One turn of this wheel must move a slide's belt by 120 mm; the belt is 30 mm wide, toothed at 5 mm pitch (AT5), wraps half the wheel and pulls with up to 1120 N, while its two strands together load the wheel with up to 2.8 kN. It sits on a 17 mm shaft, turned by a key 5 mm wide and 28 mm long that stands 2 mm out of the shaft, and is clamped endwise between a collar and a spacer, both 21 mm across and 36 mm apart. Two pressed steel rings, 1.2 mm thick with a 32 mm bore, must be fastened to it to keep the belt on; the housing around it is 82 mm across, and 400 are needed a year.

120 mm a turn at 5 mm pitch means 24 teeth. Twelve are in mesh, so each carries 1120 / 12 = 93 N.

Bar in 6061-T6 is sold with these teeth already formed, so no gear cutting is needed: the wheel is sawn off, turned at its ends and bored, and its keyway is broached. The keyway is 2.3 mm deep and leaves about 6.5 mm of metal under the tooth grooves.

The torque is 1120 N × 19.1 mm = 21.5 Nm, or 2.5 kN at the shaft's surface. Over 23 mm of straight key, 2 mm high, that is 55 MPa, which the aluminium bears.

The toothed face is 32 mm wide, 2 mm more than the belt. Beyond it each end is turned to 31.85 mm to seat a ring, and a thin lip is then swaged over the ring. Both ends together bring the length to 36 mm.

The model, in CadQuery:

```python
"""Drive pulley."""

import math
import cadquery as cq

LEAD_IN = 0.5
PITCH = 5
TOOTH_H = 1.2
FLANK = 25
CORD = 0.6
GROOVE_W = 2.6  # at its floor
MAIN_TEETH = 24
MAIN_BELT_W = 30
MAIN_FACE = MAIN_BELT_W + 2
FLANGES = {MAIN_TEETH: (44, 32)}  # outside and bore
FLANGE_T = 1.2
FLANGE_PLAY = 0.15
SWAGE_OVER, SWAGE_T = 1, 0.8
COLLAR = FLANGE_T + SWAGE_T
MAIN_PULLEY_L = MAIN_FACE + 2 * COLLAR


def pitch_r(teeth):
    return teeth * PITCH / (2 * math.pi)


def tip_r(teeth):
    return pitch_r(teeth) - CORD


SHAFT_D = 17
KEY_W = 5
KEYWAY = 2.3


def turned(profile):
    """A solid of revolution about z from (radius, z) points."""
    return cq.Workplane("XZ").polyline(profile).close().revolve(360, (0, 0, 0), (0, 1, 0))


def tooth_line(teeth):
    """Points round the AT5 grooves of a pulley, with one on the +x side; between them the line stands clear of the tips."""
    floor = math.sqrt((tip_r(teeth) - TOOTH_H) ** 2 - GROOVE_W**2 / 8)
    flank = [(floor + up, GROOVE_W / 2 + up * math.tan(math.radians(FLANK))) for up in (0, TOOTH_H + 0.1)]
    groove = [(x, -y) for x, y in reversed(flank)] + flank
    turns = [2 * math.pi * k / teeth for k in range(teeth)]
    return [
        (x * math.cos(a) - y * math.sin(a), x * math.sin(a) + y * math.cos(a))
        for a in turns
        for x, y in groove
    ]


def toothed(profile, teeth, face):
    """A turned blank with its grooves cut across the face, which lies about z = 0."""
    waste = (
        cq.Workplane("XY", origin=(0, 0, -face / 2))
        .circle(pitch_r(teeth))
        .polyline(tooth_line(teeth))
        .close()
        .extrude(face)
    )
    return turned(profile).cut(waste)


def lip_sizes(teeth):
    """The diameters of a flange's seat, and of the lip that is swaged over it."""
    bore = FLANGES[teeth][1]
    return bore - FLANGE_PLAY, bore + SWAGE_OVER


def flange_seats(teeth, face):
    """The outside of a flanged pulley."""
    seat, swage = (d / 2 for d in lip_sizes(teeth))
    side = [
        (tip_r(teeth), face / 2),
        (seat, face / 2),
        (seat, face / 2 + FLANGE_T),
        (swage, face / 2 + FLANGE_T),
        (swage, face / 2 + COLLAR),
    ]
    return [(r, -z) for r, z in reversed(side)] + side


def bore_line(d, start, end):
    """A bore with a lead-in at each mouth, from its end back to its start."""
    return [(d / 2 + LEAD_IN, end), (d / 2, end - LEAD_IN), (d / 2, start + LEAD_IN), (d / 2 + LEAD_IN, start)]


def keyway(bore, width, depth):
    return cq.Workplane("XY").box(bore / 2 + depth, width, 4 * MAIN_FACE, centered=(False, True, True))


end = MAIN_PULLEY_L / 2
profile = flange_seats(MAIN_TEETH, MAIN_FACE) + bore_line(SHAFT_D, -end, end)

result = toothed(profile, MAIN_TEETH, MAIN_FACE).cut(keyway(SHAFT_D, KEY_W, KEYWAY))
```
